A 15 mm steel ball supports the nose of a two-wheel classroom robot. Design what holds it; 3,000 a year.

It mounts under a flat aluminium flange, 1.9 mm thick, whose lower face is 20 mm above the floor. The datum is the point on that face above the ball's centre. The flange has two M3 threads, 20 mm to the left and right of the datum. Its flat part runs from 6.2 mm ahead to 6 mm behind, and there is free space beyond both.

The ball carries 2.8 N, turns any way, and must stay in when the robot is lifted. Floor joints up to 2 mm high must pass underneath. Door sills will hit the part from the front or rear, with 0.06 J when the robot is empty and 0.18 J when it is loaded. If something has to give, the ball should still not fall out.

The ball slides on whatever holds it, and it has to snap in. Acetal suits both: it is slippery on steel and springy, and it moulds in one piece.

The ball's centre lies 12.5 mm below the flange. A small dished cup takes the load, and four fingers stand round the ball with 0.15 mm of play. They are 17 mm tall, which leaves 3 mm over the floor.

Sills strike the front and rear fingers, so these have solid, blended roots, 4.9 mm wide and about 3.7 mm thick, with only a small blind hole from the flange side. I expect them to survive the empty robot's blow but to bend under the loaded one; both need a test. The ball is therefore held by the side fingers alone. Their barbs reach 0.4 mm under it and are formed through narrow windows in the base.

The base is a 3 mm diamond, 51 x 24.6 mm, with pockets that sink the screw heads by 1.6 mm.

CAD program (CadQuery, mm):

```python
"""Ball holder, drawn upside down: its origin is the datum on the flange's lower face, x runs to the robot's rear and z down to the floor."""

import math
import cadquery as cq

DECK_Z = 51
END_WALL_DEPTH = 31
M3_CLEAR = 3.4
CASTER_PITCH = 40
RUN = 0.1
LEAD_IN = 0.5
DRAFT = 1
BALL_D = 15
HOLDER_L, HOLDER_W, HOLDER_T, HOLDER_END_R, HOLDER_WAIST_R, HOLDER_EDGE_R = 51, 24.6, 3, 7, 6, 0.8
POCKET_AF, POCKET_DEPTH = 5.9, 1.6
FINGER_H, FINGER_W, FINGER_ROOT_R, FINGER_TIP_R = 17, 4.9, 11.2, 10.3
FINGER_BLEND_R, FINGER_HEEL_R, FINGER_TOP_R, THROAT_R = 3, 2, 1.6, 4  # where a finger runs into the base at its sides and outside; its top; under the ball
BALL_PLAY, LIP = 0.15, 0.2  # every finger's lip leans in by 0.2 from the socket, so 0.05 over the ball, and springs off the mould's core
BARB, BARB_W, BARB_WINDOW_R, SHUT_OFF = 0.4, 2, 5.4, 3
CUP_D, CUP_H, CUP_HOLE_D = 7.4, 5.8, 3  # under the ball
CORE_OUT_R, CORE_OUT_D, CORE_OUT_DEPTH = 8.8, 2.4, 4  # blind holes that even out the wall under the front and the rear finger
FLANGE_Z = DECK_Z - END_WALL_DEPTH
BALL_UP = FLANGE_Z - BALL_D / 2


def slope(degrees):
    return math.tan(math.radians(degrees))


def both_sides(x, y):
    return (x, y), (x, -y)


SOCKET_R, BARB_R = BALL_D / 2 + BALL_PLAY, BALL_D / 2 - BARB
BARB_Z = BALL_UP + math.sqrt(SOCKET_R ** 2 - BARB_R ** 2)


def holder_outline():
    """A diamond with round ends and a round waist."""
    end = HOLDER_L / 2 - HOLDER_END_R
    waist = HOLDER_W / 2 - HOLDER_WAIST_R
    normal = math.degrees(math.atan2(waist, end) - math.asin((HOLDER_END_R - HOLDER_WAIST_R) / math.hypot(end, waist)))
    reach = waist + HOLDER_WAIST_R / math.cos(math.radians(normal))  # before the corners are rounded
    return (
        cq.Sketch()
        .polygon([(reach, 0), (0, reach / slope(normal)), (-reach, 0), (0, -reach / slope(normal)), (reach, 0)])
        .vertices(">Y or <Y").fillet(HOLDER_END_R)
        .reset()
        .vertices(">X or <X").fillet(HOLDER_WAIST_R)
        .reset()
    )


def upright_section(root, tip, blend, top=0):
    """An upright with these half widths at the base and at the fingers' tips, blended into the base."""
    foot = root + blend + RUN
    half = [(foot, HOLDER_T - HOLDER_EDGE_R), (foot, HOLDER_T), (root, HOLDER_T), (tip, FINGER_H)]
    roots = cq.selectors.BoxSelector((-root - RUN, HOLDER_T - RUN, -1), (root + RUN, HOLDER_T + RUN, 1))
    section = (
        cq.Sketch()
        .polygon([*half, *[(-x, z) for x, z in half[::-1]], half[0]])
        .vertices(roots).fillet(blend)
        .reset()
    )
    if top:
        section = section.vertices(">Y").fillet(top).reset()
    return section


def ball_room():
    """In r and z: the lips, the ball's girth, and a round throat down to the base."""
    lip = SOCKET_R - LIP, BALL_UP + math.sqrt(SOCKET_R ** 2 - (SOCKET_R - LIP) ** 2)
    throat = SOCKET_R - (BALL_UP - HOLDER_T) * slope(DRAFT)
    tangent = THROAT_R * slope(45 - DRAFT / 2)  # from the throat's sharp corner to either end of its arc
    lean = math.radians(DRAFT)
    return (
        cq.Workplane("XZ")
        .moveTo(0, HOLDER_T)
        .lineTo(throat - tangent, HOLDER_T)
        .radiusArc((throat + tangent * math.sin(lean), HOLDER_T + tangent * math.cos(lean)), -THROAT_R)
        .lineTo(SOCKET_R, BALL_UP)
        .radiusArc(lip, -SOCKET_R)
        .lineTo(SOCKET_R, FINGER_H)
        .lineTo(0, FINGER_H)
        .close()
        .revolve(360, (0, 0), (0, 1))
    )


def barb_slice():
    """The tapering slab in which both barbs and their windows lie."""
    root, tip = (BARB_W / 2 + (BARB_Z - z) * slope(SHUT_OFF) for z in (0, FINGER_H))
    return (
        cq.Workplane("XZ")
        .polyline([(-root, 0), (root, 0), (tip, FINGER_H), (-tip, FINGER_H)])
        .close()
        .extrude(HOLDER_W, both=True)
    )


def barb_windows():
    """The room under each barb, open through the base."""
    return (
        cq.Workplane("XZ")
        .moveTo(SOCKET_R, BALL_UP)
        .radiusArc((BARB_R, BARB_Z), -SOCKET_R)
        .lineTo(BARB_WINDOW_R + BARB_Z * slope(SHUT_OFF), BARB_Z)
        .lineTo(BARB_WINDOW_R, 0)
        .lineTo(SOCKET_R + BALL_UP * slope(DRAFT), 0)
        .close()
        .revolve(360, (0, 0), (0, 1))
        .intersect(barb_slice())
    )


def core_outs():
    return (
        cq.Workplane("XY")
        .pushPoints([(CORE_OUT_R, 0), (-CORE_OUT_R, 0)])
        .circle(CORE_OUT_D / 2)
        .extrude(CORE_OUT_DEPTH, taper=DRAFT)
    )


def nut_pocket():
    """A hexagon with corners on y that widens toward the top of the base."""
    across_corners = 1 / math.cos(math.radians(30))
    return (
        cq.Workplane(cq.Plane(origin=(0, 0, HOLDER_T - POCKET_DEPTH), xDir=(0, 1, 0), normal=(0, 0, 1)))
        .polygon(6, POCKET_AF * across_corners)
        .workplane(offset=POCKET_DEPTH)
        .polygon(6, (POCKET_AF + 2 * POCKET_DEPTH * slope(DRAFT)) * across_corners)
        .loft(ruled=True)
    )


# two opposite fingers, before the ball's room is cut
fork = (
    cq.Workplane("XZ")
    .placeSketch(upright_section(FINGER_ROOT_R, FINGER_TIP_R, FINGER_HEEL_R, FINGER_TOP_R))
    .extrude(HOLDER_W, both=True)
    .intersect(
        cq.Workplane("YZ")
        .placeSketch(upright_section(FINGER_W / 2, FINGER_W / 2 - (FINGER_H - HOLDER_T) * slope(DRAFT), FINGER_BLEND_R))
        .extrude(HOLDER_W, both=True)
    )
)
fingers = (
    fork.union(fork.rotate((0, 0, 0), (0, 0, 1), 90))
    .cut(ball_room())
    .intersect(cq.Workplane("XY").placeSketch(holder_outline()).extrude(FINGER_H, taper=DRAFT))
)
# each with a lead-in toward the finger's tip
barbs = (
    cq.Workplane("XZ")
    .polyline([(BARB_R, BALL_UP), (SOCKET_R + LEAD_IN, BALL_UP), (SOCKET_R + LEAD_IN, FINGER_H), (SOCKET_R, FINGER_H), (BARB_R, BARB_Z)])
    .close()
    .revolve(360, (0, 0), (0, 1))
    .intersect(barb_slice())
)
holder = (
    cq.Workplane("XY")
    .placeSketch(holder_outline())
    .extrude(HOLDER_T, taper=DRAFT)
    .faces(">Z").edges().fillet(HOLDER_EDGE_R)
    .union(fingers)
    .union(barbs)
    .cut(barb_windows())
    .union(cq.Workplane("XY").circle(CUP_D / 2).extrude(CUP_H, taper=DRAFT))
    .cut(cq.Workplane("XY", origin=(0, 0, BALL_UP)).sphere(BALL_D / 2))
    .cut(cq.Workplane("XY").circle(CUP_HOLE_D / 2).extrude(CUP_H))
    .cut(core_outs())
)
for x, y in both_sides(0, CASTER_PITCH / 2):
    holder = holder.cut(nut_pocket().translate((x, y, 0)))
holder = holder.cut(
    cq.Workplane("XY")
    .pushPoints(both_sides(0, CASTER_PITCH / 2))
    .circle(M3_CLEAR / 2)
    .extrude(HOLDER_T)
)

result = holder
```
